Inside a robot's turret the harness rises into a flexible conduit that follows the shoulder. This part holds the conduit's lower gland.

Datum: where the gland's vertical axis meets the underside of its seat. x runs across, y away from the supporting wall, z up; sizes in mm.

- Wall: flat, at y −56, with two M5 threads, 9 deep, at x −8, z −55 and −75.
- Gland: M32 × 1.5, with 9 of thread below its shoulder. The lock nut is 5 thick; the gland's hexagon is 46 across corners.
- The lines come up from below along the gland's axis and need a free way.
- A motor stands beyond y 59.
- The conduit pulls with up to 100 N along the gland's axis, and moves constantly.
- The gland must be earthed to the wall.
- Workshop air with some oil mist. Yearly need: 400.

The seat is level and the wall upright, so one bend in a strip joins them. I use 3 mm DC01, laser-cut: with the 5 mm nut it takes 8 of the gland's 9 mm of thread.

The strip is 56 mm wide, which leaves nearly 5 mm beside the gland's 46 mm corners. The shelf runs 84 mm out from the wall and ends 28 mm past the gland's axis, far from the motor. The upright is 88 mm high and ends 10 mm below the lower screw.

The 100 N pull bends the upright most at the upper screw hole: 100 × 56 / (50.5 × 3² / 6) = 74 MPa, about half of what this steel bears. The bend has a 3 mm inner radius, and the free corners are rounded to 5 mm.

Powder coating protects the sheet. The seats of gland and screws are masked, since paint there would break the earth path.

The part in build123d (millimetres):

```python
"""Harness bracket."""

import math
from typing import NamedTuple
from build123d import *

X, Y, Z = Vector(1, 0, 0), Vector(0, 1, 0), Vector(0, 0, 1)
CUT = Mode.SUBTRACT


class Holes(NamedTuple):
    """A pattern of like holes: their mouths, the way these face, a counterbore (diameter, depth), how far a port runs on below its thread, and a fine pitch."""
    at: list
    out: Vector
    d: float
    depth: float
    kind: str = "drilled"
    sunk: tuple = ()
    run: float = 0
    fine: float = 0

    @property
    def pitch(self):
        return self.fine or PITCH[self.d]


def across(axis):
    return (Y, Z) if abs(axis.X) > 0.9 else (X, Z) if abs(axis.Y) > 0.9 else (X, Y)


def grid(centre, axis, wide, high):
    u, v = across(axis)
    return [Vector(centre) + u * i * wide / 2 + v * j * high / 2 for i, j in ((1, 1), (-1, 1), (-1, -1), (1, -1)) if (wide or i > 0) and (high or j > 0)]


PITCH = {3: 0.5, 4: 0.7, 5: 0.8, 6: 1, 8: 1.25, 10: 1.5, 12: 1.75}
CLEAR = {3: 3.4, 4: 4.5, 5: 5.5, 6: 6.6, 8: 9, 10: 11, 12: 13}
BRACKET1_AT, GLAND1_AT, BRACKET1_W = (-8, -82, 335), (0, -26, 400), 56     # harness bracket
BRACKET1_TAPS = Holes(grid(BRACKET1_AT, Y, 0, 20), Y, 5, 9, "tapped")
GLAND_PLATE = (64, 84, 3)
GLAND_HOLE = 32.5


def outline(corners):
    """A face from corners (u, v) or (u, v, radius)."""
    points, ends = [Vector(c[0], c[1]) for c in corners], []
    for k, (p, corner) in enumerate(zip(points, corners)):
        a, b, r = (points[k - 1] - p).normalized(), (points[(k + 1) % len(points)] - p).normalized(), corner[2] if len(corner) > 2 else 0
        half = math.radians(a.get_angle(b)) / 2
        ends.append((p + a * r / math.tan(half), p + (a + b).normalized() * r * (1 / math.sin(half) - 1), p + b * r / math.tan(half)) if r else (p,))
    edges = []
    for this, following in zip(ends, ends[1:] + ends[:1]):
        edges += [Edge.make_three_point_arc(*this)] if len(this) > 1 else []
        edges += [Edge.make_line(this[-1], following[0])] if (this[-1] - following[0]).length > 1e-6 else []
    return Face(Wire(edges))


def plane(axis, at=0):
    """The drawing plane across an axis: (y, z) across X, (x, z) across Y, (x, y) across Z."""
    u, v = across(axis)
    return Plane(axis * at, x_dir=u, z_dir=u.cross(v))


def prism(shape, axis, start, end, taper=0, mode=Mode.ADD):
    """Extrudes an outline from one station to another; with taper it narrows on the way."""
    face = plane(axis, start) * (outline(shape) if isinstance(shape, list) else shape)
    way = axis * math.copysign(1, end - start)
    extrude(face if face.normal_at().dot(way) > 0 else -face, abs(end - start), dir=way, taper=taper, mode=mode)


def drill_size(holes):
    return round(holes.d - holes.pitch, 1) if holes.kind == "tapped" else round(holes.d, 1) - 0.25 * (holes.kind == "reamed")


def drill_depth(holes):
    return holes.depth + (holes.run or (3 * holes.pitch if holes.kind == "tapped" else holes.kind == "reamed"))


def drill(*patterns):
    """Cuts patterns of holes. Threads stand at their major diameter, with the tap drill's run-on below."""
    tools = []
    for holes in patterns:
        r, core, deep = holes.d / 2, drill_size(holes) / 2, drill_depth(holes)
        mouth = [(holes.sunk[0] / 2, 0), (holes.sunk[0] / 2, -holes.sunk[1]), (r, -holes.sunk[1])] if holes.sunk else [(r, 0)]
        mouth = [(mouth[0][0], 2)] + mouth[1:]
        end = [(r, -holes.depth)] + ([(core, -holes.depth), (core, -deep)] if core < r else [])
        tool = Solid.revolve(Plane.XZ * outline([(0, 2)] + mouth + end + [(0, -deep - 0.6 * core)]), 360, Axis.Z)
        tools += [Plane(p, z_dir=holes.out).location * tool for p in holes.at]
    add(tools, mode=CUT)


def pierce(points, d):
    with Locations(*points):
        Cylinder(d / 2, 40, mode=CUT)


SHEET_T, SHEET_BEND = GLAND_PLATE[2], 3
BRACKET1_BACK, BRACKET1_DROP = GLAND1_AT[1] - BRACKET1_AT[1], GLAND1_AT[2] - BRACKET1_AT[2]
BRACKET1_HOLES = Holes([p - Vector(GLAND1_AT) for p in BRACKET1_TAPS.at], -Y, CLEAR[5], SHEET_T + 1)

back, low, half = -BRACKET1_BACK, -BRACKET1_DROP - 20, BRACKET1_W / 2
with BuildPart() as bracket:
    prism([(back, low), (back + SHEET_T, low), (back + SHEET_T, 0, SHEET_BEND), (half, 0), (half, SHEET_T), (back, SHEET_T, SHEET_BEND + SHEET_T)], X, -half, half)
    fillet(bracket.edges().filter_by(Axis.Z).group_by(Axis.Y)[-1] + bracket.edges().filter_by(Axis.Y).group_by(Axis.Z)[0], 5)
    pierce([(0, 0)], GLAND_HOLE)
    drill(BRACKET1_HOLES)

result = bracket.part
```
